Both legs of a walking toy slide and swing on one fixed pin through the gearbox. The datum is the toy's middle plane.

- Gearbox: holds the pin in a 2.9 mm seat out to 26.3 mm on each side. Its box ends at 11.5 mm; from there the seat is a 6 mm ABS tube, split lengthwise.
- Legs: 3 mm thick, centred 28 mm out on each side, each with a slot 3.0 mm wide. They need 0.2 mm of play on each face.
- A held foot pushes its leg against the pin with about 21 N.
- The pin goes in from one side after the legs are hung. It must keep both legs on, and come out again for repair.
- Beyond the legs there is room to 33 mm.
- Dry indoor use, greased slots, 200,000 a year.

A 2.8 mm pin runs freely in the 3.0 mm slots and fits the seat. The split ABS tube is far softer than the pin, so it is not counted as support. The worst bending is then at the side of the box: 21 N at the leg's outer face, 18 mm away, gives 378 N mm. On a section modulus of 2.16 mm³ that is 175 MPa. Cold-drawn low-carbon steel yields at about 300 MPa, so it will do without hardening.

One end has a 5 mm head, 1.2 mm thick, formed in a single blow. That costs almost nothing at this volume and replaces a second clip. The other end has a rolled groove, 2.3 mm in diameter and 0.65 mm wide, for a DIN 6799 clip that a repairer can pull off. The standard gives that clip to pins of 3 to 4 mm, so its hold on 2.8 mm is to be tested.

Head and groove both start 29.7 mm from the middle, which leaves the legs their 0.2 mm. The groove lies outside the leg, where the pin carries no bending. The ends are chamfered by 0.3 mm, so the pin finds its way through both slots. Zinc plating protects it.

The part in CadQuery (millimetres):

```python
"""Guide pin. Headed at one end; the other has the groove for a DIN 6799 2.3 clip."""

import cadquery as cq

GUIDE_D = 2.8
GUIDE_HEAD = 5
GUIDE_HEAD_T = 1.2
GUIDE_TIP = 2
GUIDE_GROOVE = 2.3
GUIDE_GROOVE_W = 0.65
BOOT_X = 28
LEG_T = 3
LEG_FLOAT = 0.2  # on each side
GUIDE_END = BOOT_X + LEG_T / 2 + LEG_FLOAT

groove = (
    cq.Workplane("XY", origin=(0, 0, -GUIDE_END - GUIDE_GROOVE_W))
    .circle(GUIDE_HEAD / 2)
    .circle(GUIDE_GROOVE / 2)
    .extrude(GUIDE_GROOVE_W)
)

result = (
    cq.Workplane("XY", origin=(0, 0, -GUIDE_END - GUIDE_TIP))
    .circle(GUIDE_D / 2)
    .extrude(2 * GUIDE_END + GUIDE_TIP)
    .faces(">Z")
    .workplane()
    .circle(GUIDE_HEAD / 2)
    .extrude(GUIDE_HEAD_T)
    .faces("<Z or >Z")
    .edges()
    .chamfer(0.3)
    .cut(groove)
)
```
